- Purpose: ties a strap buckle to the back of a glove's wrist and lets it tip when the wearer lifts one end.
- Datum: the panel's outer face at the middle of the wrist; Y toward the thumb, Z outward.
- Buckle: a round bar 4 mm thick in a slot 32 mm wide, with its centre at Y = 1.4, Z = 23.3. The gap to the next bar is 3.9 mm, and the strap's 1 mm webbing uses it too.
- Panel: 2 mm neoprene, free for sewing from Y = −10 to −3. Its rear edge, toward the elbow, is 12.7 mm behind the middle of the buckle's width.
- Pull from the strap: 30 N.
- The buckle is never taken off. 20,000 needed a year.

The tab must be flexible at the bar and flat at the seam, which a folded strip of webbing does without a hinge. Nylon webbing 1 mm thick and 20 mm wide leaves 6 mm at each side of the 32 mm slot, and the strap's pull keeps the buckle in the middle. One layer round the bar leaves room for the strap in the 3.9 mm gap.

The strip lies on the panel for 6 mm, turns up with a 3 mm inside radius, goes round the bar and comes back down. Its second end lies on top of the first, so one bar tack goes through both and shuts the loop round the bar. The panel reaches only 12.7 mm to the rear of the strip's middle. A strip 30 mm wide would hang 2.3 mm over its edge, where it can't be sewn down, and one of 25 mm would leave only 0.2 mm for error in sewing. At 20 mm the strip ends 2.7 mm inside the edge. The bar tack must stop 3 mm inside that edge; it is 18 mm long, in the middle of the strip, and stops 3.7 mm inside.

The two legs share the 30 N over 2 × 20 × 1 = 40 mm², only 0.75 MPa. The seam is therefore what needs a pull test. The blank is a plain length of 20 mm webbing, so a hot knife cuts it off and seals its ends against fraying.

The model, in CadQuery:

```python
"""Buckle tab.

Drawn in its place on the glove, with X toward the fingertips. The brief's datum, under the middle of the buckle's width,
lies at X = -78.4, Y = 0, Z = 6.7, and its axes are turned by 8 degrees about Y: STRAP is that frame.
"""

import math
import cadquery as cq

FINGER_T = 1.5
WRIST_X = -20
WRIST_ANGLE = 8
TAB_W = 20  # narrower than the strap, so that all of its foot lies on the panel
STRAP_T = 1
STRAP_X = -59
TWO_PLY = 2 * STRAP_T + 0.1
TAB_Y, TAB_R, TAB_LAP = -3, 3, 6  # where the buckle's tab rises from the panel, and its bar-tacked foot
BUCKLE_Y, BUCKLE_Z, BUCKLE_TILT = 14.5, 20, 14
BAR_D = 4
ANCHOR_X = 13.5
WRIST = cq.Location((WRIST_X, 0, -FINGER_T), (0, WRIST_ANGLE, 0))
STRAP = cq.Plane(WRIST * cq.Location((STRAP_X, 0, 0)))


def tangent(a, b, height=0):
    """The strap's underside between two things that it wraps, each (y, z, radius) in its frame; a negative radius lies on its face.
    Gives both ends of the line, or of one at a height above the underside."""
    way = math.atan2(b[1] - a[1], b[0] - a[0]) + math.asin((b[2] - a[2]) / math.dist(a[:2], b[:2]))
    return [(y - (r + height) * math.sin(way), z + (r + height) * math.cos(way)) for y, z, r in (a, b)]


def on_buckle(x, radius):
    """One of the buckle's bars, as (y, z, radius) in the strap's frame."""
    tilt = math.radians(BUCKLE_TILT)
    return BUCKLE_Y - x * math.cos(tilt), BUCKLE_Z + x * math.sin(tilt), radius


# Webbing folded round the anchor bar; both ends are stitched on the panel
foot, anchor = (TAB_Y, TAB_R + STRAP_T), on_buckle(ANCHOR_X, -BAR_D / 2 - STRAP_T)
inner = foot[1] - TWO_PLY
rising = (*foot, -foot[1]), anchor
falling = anchor, (*foot, inner)

up_start, up_end = tangent(*rising)
down_start, down_end = tangent(*falling)
face_up_start, face_up_end = tangent(*rising, STRAP_T)
face_down_start, face_down_end = tangent(*falling, STRAP_T)
end = TAB_Y - TAB_LAP

result = (
    cq.Workplane(cq.Plane(origin=STRAP.origin, xDir=STRAP.yDir, normal=STRAP.xDir))
    # the underside, from the lower ply round the bar to the upper ply
    .moveTo(end, 0)
    .lineTo(TAB_Y, 0)
    .tangentArcPoint(up_start, relative=False)
    .lineTo(*up_end)
    .tangentArcPoint(down_start, relative=False)
    .lineTo(*down_end)
    .tangentArcPoint((TAB_Y, TWO_PLY), relative=False)
    .lineTo(end, TWO_PLY)
    # the face, and back again
    .lineTo(end, TWO_PLY - STRAP_T)
    .lineTo(TAB_Y, TWO_PLY - STRAP_T)
    .tangentArcPoint(face_down_end, relative=False)
    .lineTo(*face_down_start)
    .tangentArcPoint(face_up_end, relative=False)
    .lineTo(*face_up_start)
    .tangentArcPoint((TAB_Y, STRAP_T), relative=False)
    .lineTo(end, STRAP_T)
    .close()
    .extrude(TAB_W / 2, both=True)
)
```
